Six of these in every robot, so 12,000 a year, hold three food trays by their edges. Take the middle of the shelf's upper edge, in the pillar's face, as datum.

On the pillar, two spacers end in that face, 15 below the shelf's top and 20 to each side; M5 screws pass through them. The tray rests on top. Two pegs hang from it, 25 from the pillar and 90 to each side of the middle. They are 7.2 thick, and 6 down each has a head 11 across. Ribs of 1.8 x 12, also 25 from the pillar but 138 to each side, reach 2.5 down.

Staff take a tray out by raising both ends a little, sliding it 14 either way and lifting it. Otherwise it must stay, even if a guest tips one end. A badly placed load puts 100 N on one support. Food, water and detergent are daily company.

An angle does the job: a shelf under the tray and a web on the pillar. It is 3 mm steel, and at 12,000 a year a die that blanks and pierces it in one stroke pays. One bend and powder coating follow, the latter against washing water.

The shelf is 300 mm long to reach past the outer ribs, and 42 mm deep. The web is 24 mm high for its two screws, and as long as the shelf, whose ends it stiffens.

Each peg has a slot 7.8 mm wide, with a 12 mm hole at both ends, 14 mm from the middle, through which the 11 mm head passes. The ribs drop into closed slots of 4 x 13 mm. Those at either end stop sliding both ways, so a tray tipped at one end stays locked.

With 100 N spread along the shelf's edge, 36 mm from the bend, the 300 x 3 mm section sees 8 MPa. The same load at the shelf's end sets the web's length. A 140 mm web would hold the two screws, but leave 80 mm of flat shelf at each end, 33 mm deep to clear the bend. Beside the inner 12 mm hole, 74 mm from the end, only 21 x 3 mm of steel would be left, and it would see 235 MPa, where soft sheet such as DC01 may yield at 140. With web and bend along the whole shelf, the load bends that section to about 20 MPa, and the one through the nearer screw hole, 130 mm from the end, to less than 50.

The part in build123d (millimetres):

```python
"""Tray support."""

import math
from build123d import *

OPENING_X = 180
PEGS = [(x, y) for x in (-155, 155) for y in (-90, 90)]
PEG_D = 7.2
KEYHOLE_D, KEYHOLE_SLIDE = 12, 14  # a tray comes out when both ends are raised at once and it is slid this far either way
CATCHES = [(x, math.copysign(138, y)) for x, y in PEGS]  # ribs in closed slots of the shelves: those at either end hold both ways, so a tilted tray stays locked
CATCH_SLOT = (4, 13)
SUPPORT_L, SUPPORT_W, SUPPORT_CORNER = 300, 42, 6  # the shelf; web and bend are as long, and stiffen it beside the keyholes
SUPPORT_H = 24
SUPPORT_DROP = 15
BRACKET_T = 3
CLEAR = {3: 3.4, 4: 4.5, 5: 5.5, 6: 6.6}
UPRIGHT_SLOT = 20
SIDES = (-1, 1)


def bore(mouth, way, d, depth):
    return Solid.make_cylinder(d / 2, depth, Plane(origin=mouth, z_dir=way))


def holes(plane, spots, d, depth):
    """Holes in the piece that is being built, to this depth on both sides of the plane."""
    add([bore(plane.from_local_coords((*spot, -depth)), plane.z_dir, d, 2 * depth) for spot in spots], mode=Mode.SUBTRACT)


def bent(plane, corners, thick, width):
    """A strip whose middle runs through these corners, bent with an inside radius of one thickness."""
    with BuildPart() as strip:
        with BuildSketch(plane):
            with BuildLine():
                FilletPolyline(*corners, radius=1.5 * thick)
            trace(line_width=thick)
        extrude(amount=width / 2, both=True)
    return strip.part


half = BRACKET_T / 2
with BuildPart() as support:
    add(bent(Plane.XZ, [(-SUPPORT_W, -half), (-half, -half), (-half, -SUPPORT_H)], BRACKET_T, SUPPORT_L))
    fillet(support.edges().filter_by(Axis.X).group_by(Axis.Z)[0], SUPPORT_CORNER)  # the web's corners
    fillet(support.edges().filter_by(Axis.Z).group_by(Axis.X)[0], SUPPORT_CORNER)  # the shelf's corners
    with BuildSketch():  # keyholes, open both ways, and the catches' slots
        with Locations([(x - OPENING_X, y) for x, y in PEGS if x > 0]):
            Rectangle(PEG_D + 0.6, 2 * KEYHOLE_SLIDE)
            with GridLocations(0, 2 * KEYHOLE_SLIDE, 1, 2):
                Circle(KEYHOLE_D / 2)
        with Locations([(x - OPENING_X, y) for x, y in CATCHES if x > 0]):
            RectangleRounded(*CATCH_SLOT, 0.8)
    extrude(amount=-BRACKET_T, mode=Mode.SUBTRACT)
    holes(Plane.YZ, [(side * UPRIGHT_SLOT, -SUPPORT_DROP) for side in SIDES], CLEAR[5], BRACKET_T)

result = support.part
```
